The underside of a tilting cooking head has to breathe, drain and open for service. This panel closes it. Lengths run back from the head's lower front edge, widths from its centre line.

- Side flanges to lie on: 22 mm wide, their outer edges at ±205. Each has three M4 nuts pressed in, 192 from the centre line, at 35, 190 and 345.
- The front plate's lip ends at 15; the rear cover's edge is at 371.
- A 92 mm fan is centred at 120, about 30 mm above the panel, and draws 87 m³/h through it. A second fan blows as much air into the head.
- Spilled sauce and rinse water drip out through the panel.
- A 12 mm test finger must not enter.
- It comes off from below with hand tools.
- Hot, greasy air; wiped from outside.

Quantity: 400 a year.

The panel carries only itself, so it can be one flat sheet: stainless 304, 1 mm thick, cut by laser. It measures 406 x 353 mm and leaves 1 mm to the front lip and 2 mm at the rear edge.

Sixty slots, 8 x 100 mm, stand in three rows of twenty. A 12 mm finger can't pass 8 mm. Together they open about 470 cm², a third of the sheet. The first fan's air comes in through them, and at worst the air of both fans leaves through them too: 3 x 87 = 261 m³/h, or 0.073 m³/s. The mean speed would then be about 1.5 m/s, so the panel hardly holds it back. The slots also let liquid out over nearly the whole length.

The webs between slots are 9 mm and the bridges between rows 10 mm. The slots end at ±165 mm, inside the flanges. Six M4 screws at ±192 mm hold the panel, three on each flange.

CAD program (build123d, mm):

```python
"""Vent panel. It lies on the side flanges; z looks down."""

import math
from build123d import *

PANEL_T = 1
HEAD_X = 205
CHIN = (24, -302)
CHIN_LIP = 15
HEEL = (395, -289)
COVER_SCREW_X = 192
VENT_SCREW_AT = (35, 190, 345)
VENT_SLOT, VENT_PITCH, VENT_GRID = (8, 100), (17, 110), (20, 3)


def punch(plane, depth, *groups):
    """Feature: round holes through plane, each group a diameter and its places."""
    with BuildSketch() as holes:
        for d, places in groups:
            with Locations(*places):
                Circle(d / 2)
    extrude(plane * holes.sketch, depth, both=True, mode=Mode.SUBTRACT)


UNDER_L = math.dist(CHIN, HEEL)
VENT_SCREWS = [(s * COVER_SCREW_X, y) for s in (-1, 1) for y in VENT_SCREW_AT]

start, end = CHIN_LIP + 1, UNDER_L - 2
with BuildPart() as panel:
    with BuildSketch():
        with Locations((0, (start + end) / 2)):
            RectangleRounded(2 * HEAD_X - 4, end - start, 2)
            with GridLocations(*VENT_PITCH, *VENT_GRID):
                SlotOverall(VENT_SLOT[1], VENT_SLOT[0], rotation=90, mode=Mode.SUBTRACT)
    extrude(amount=PANEL_T)
    punch(Plane.XY, PANEL_T, (4.5, VENT_SCREWS))

result = panel.part
```
